A pool robot's toothed rubber track runs round two of these, and each also passes drive to a scrubbing brush. Measure from the track's inner edge outward along the axis. The track is 43 mm wide; its underside lies at radius 57.5 mm, with teeth 2.5 mm high at 10.35 mm pitch from 13 to 39 mm, and a guide rib centred at 13 mm, 5 mm high, 4.4 mm wide at its root and 3 at its tip. Two module 2 pinions work between 0 and 7.7 mm: one of 16 teeth, 32 mm off the axis, which drives the rear wheel with 3 N m, 5.5 at peak, and one of 12 teeth, 36 mm off the axis, which takes the brush's share. A flanged bush of 22 mm outside diameter at its flange, tapering by 0.6° a side toward its end, is pressed in from the inner side, from 8 to 30 mm. A cover closes the space at 41 mm. It runs in sandy pool water; 240,000 a year.

Both pinions sit inside the wheel's circle, at 32 and 36 mm, and both fit a 48-tooth internal ring of module 2: (48 − 16) and (48 − 12) mm. So one acetal moulding can be ring gear, sprocket and belt guide together, and acetal runs against wet gears without grease.

The ring fills the first 8 mm, with at least 3.5 mm of rim behind its tooth gaps. Outside it 36 cogs, to radius 57.4 mm, match the belt's pitch: 2π × 59.5/36 = 10.4 mm at its neutral line. A groove takes the guide rib with 0.4 mm free on each flank and 0.3 below, so the belt can't walk off.

A 2.5 mm web and six 2 mm spokes join the rim to a 28 mm hub round the bush. Six 22 mm holes in the web let water and sand through. Two side jaws in the mould form the groove; the rest draws along the axis.

CAD program (FreeCAD, mm):

```python
"""Wheel, built about z, which points outward; the track's inner edge lies at z = 166."""

import math
import FreeCAD as App
import Part
from FreeCAD import Vector

WALL = 2.5  # of the mouldings, where no other is named
DRAFT = 1
TAPER = 0.6
ROOT = 0.6  # radius where rim, hub and spokes stand on the web
TRACK_IN = 166
COGS_END = 205
RIM_R = 57.5
WHEEL_TEETH = 36
TOOTH_H = 2.5
KEEL_X, KEEL_H, KEEL_ROOT, KEEL_TIP, KEEL_PLAY = 179, 5, 4.4, 3, 0.4  # the belt's guide rib, which runs in a groove of each wheel
MODULE = 2
BACKLASH = 0.15
RING_T = 48
WEB_X = 174
HUB_X = 196
BUSH_D = 22

ORIGIN, UP = Vector(0, 0, 0), Vector(0, 0, 1)


def peg(d, start, end, draft=DRAFT):
    """A round peg of diameter d at start, narrowing toward end."""
    height = abs(end - start)
    return Part.makeCone(d / 2, d / 2 - lean(height, draft), height, Vector(0, 0, start), Vector(0, 0, end - start))


def lean(height, draft=DRAFT):
    return height * math.tan(math.radians(draft))


def around(shape, count, first=0):
    return [shape.rotated(ORIGIN, UP, first + k * 360 / count) for k in range(count)]


def teeth(count, tip, root, thin):
    """The outline of an involute gear of 20 degrees, with a tooth on +x."""
    pitch = MODULE * count / 2
    base, top, foot = pitch * math.cos(math.radians(20)), pitch + tip * MODULE, pitch - root * MODULE

    def involute(r):
        a = math.acos(base / r)
        return math.tan(a) - a

    def at(r, side, n):
        half = (math.pi * MODULE / 2 - thin) / (2 * pitch) + involute(pitch) - involute(r)
        t = 2 * math.pi * n / count + side * half
        return Vector(r * math.cos(t), r * math.sin(t), 0)

    middle = (foot + top) / 2
    edges = []
    for k in range(count):
        edges.append(Part.Arc(at(foot, -1, k), at(middle, -1, k), at(top, -1, k)).toShape())
        edges.append(Part.LineSegment(at(top, -1, k), at(top, 1, k)).toShape())
        edges.append(Part.Arc(at(top, 1, k), at(middle, 1, k), at(foot, 1, k)).toShape())
        edges.append(Part.LineSegment(at(foot, 1, k), at(foot, -1, (k + 1) % count)).toShape())
    return Part.Face(Part.Wire(edges))


GROOVE_R = RIM_R - KEEL_H - 0.3


def wheel_groove():
    """The section of the groove for the belt's guide rib."""
    flank = [(GROOVE_R, KEEL_TIP / 2 + KEEL_PLAY), (RIM_R, KEEL_ROOT / 2 + KEEL_PLAY)]
    points = [Vector(r, 0, KEEL_X + half) for r, half in flank] + [Vector(r, 0, KEEL_X - half) for r, half in flank[::-1]]
    return Part.Face(Part.makePolygon(points + points[:1]))


rim, web, shoulder = RIM_R - TOOTH_H - 0.3, WEB_X + WALL, KEEL_X + KEEL_ROOT / 2 + WALL
end, hub = COGS_END, BUSH_D / 2 + 3


def cog_section(z):
    """The outline of a cog at height z; its flanks and tip draw in by the draft."""
    inset = lean(z - WEB_X, 0.5)
    foot, tip = rim - 1, RIM_R - 0.1
    slope = (2.9 - 1.7) / (tip - foot)
    foot_y = 2.9 - inset * math.hypot(1, slope)
    tip_y = foot_y - slope * (tip - inset - foot)
    points = [(foot, -foot_y), (tip - inset, -tip_y), (tip - inset, tip_y), (foot, foot_y), (foot, -foot_y)]
    return Part.makePolygon([Vector(x, y, z) for x, y in points])


# the ring gear: its gaps are a gear's teeth
gear = teeth(RING_T, 1.2, 0.6, -BACKLASH).extrude(Vector(0, 0, WEB_X - TRACK_IN)).translated(Vector(0, 0, TRACK_IN))
ring = peg(2 * rim - 1.4, WEB_X, TRACK_IN, 0.5).cut(gear)

cog = Part.makeLoft([cog_section(WEB_X), cog_section(end)], True, True)
flange = peg(2 * RIM_R - 0.1, WEB_X, KEEL_X, 0.5)
wheel = peg(2 * rim, WEB_X, end, 0.5)
wheel = wheel.multiFuse(around(cog, WHEEL_TEETH, 180 / WHEEL_TEETH)).removeSplitter()
wheel = wheel.fuse(flange).fuse(ring).removeSplitter()

wheel = wheel.cut(wheel_groove().revolve(ORIGIN, UP, 360))
wheel = wheel.cut(peg(2 * rim - 5, end, shoulder, 0.5))
wheel = wheel.cut(peg(2 * (GROOVE_R - WALL), shoulder, web, DRAFT))

# spokes
spoke_top = shoulder - 1.2
top_y = 1 - lean(spoke_top - web, 0.5)
section = [(-1, web), (1, web), (top_y, spoke_top), (-top_y, spoke_top), (-1, web)]
spoke = Part.Face(Part.makePolygon([Vector(hub - 1.2, y, z) for y, z in section])).extrude(Vector(GROOVE_R - hub + 1, 0, 0))
wheel = wheel.multiFuse([peg(2 * hub, web, HUB_X, 0.5)] + around(spoke, 6)).removeSplitter()

roots = [e for e in wheel.Edges if abs(e.BoundBox.ZMin - web) < 0.01 and abs(e.BoundBox.ZMax - web) < 0.01]
wheel = wheel.makeFillet(ROOT, roots)

hole = Part.makeCylinder(11, web - WEB_X + 2, Vector(33, 0, WEB_X - 1))
for cutter in around(hole, 6, 30):
    wheel = wheel.cut(cutter)
wheel = wheel.cut(peg(BUSH_D, WEB_X, HUB_X, TAPER))
wheel = wheel.cut(peg(BUSH_D + 0.8, WEB_X, WEB_X + 0.4, 45))

result = wheel.removeSplitter()
Part.show(result)
```
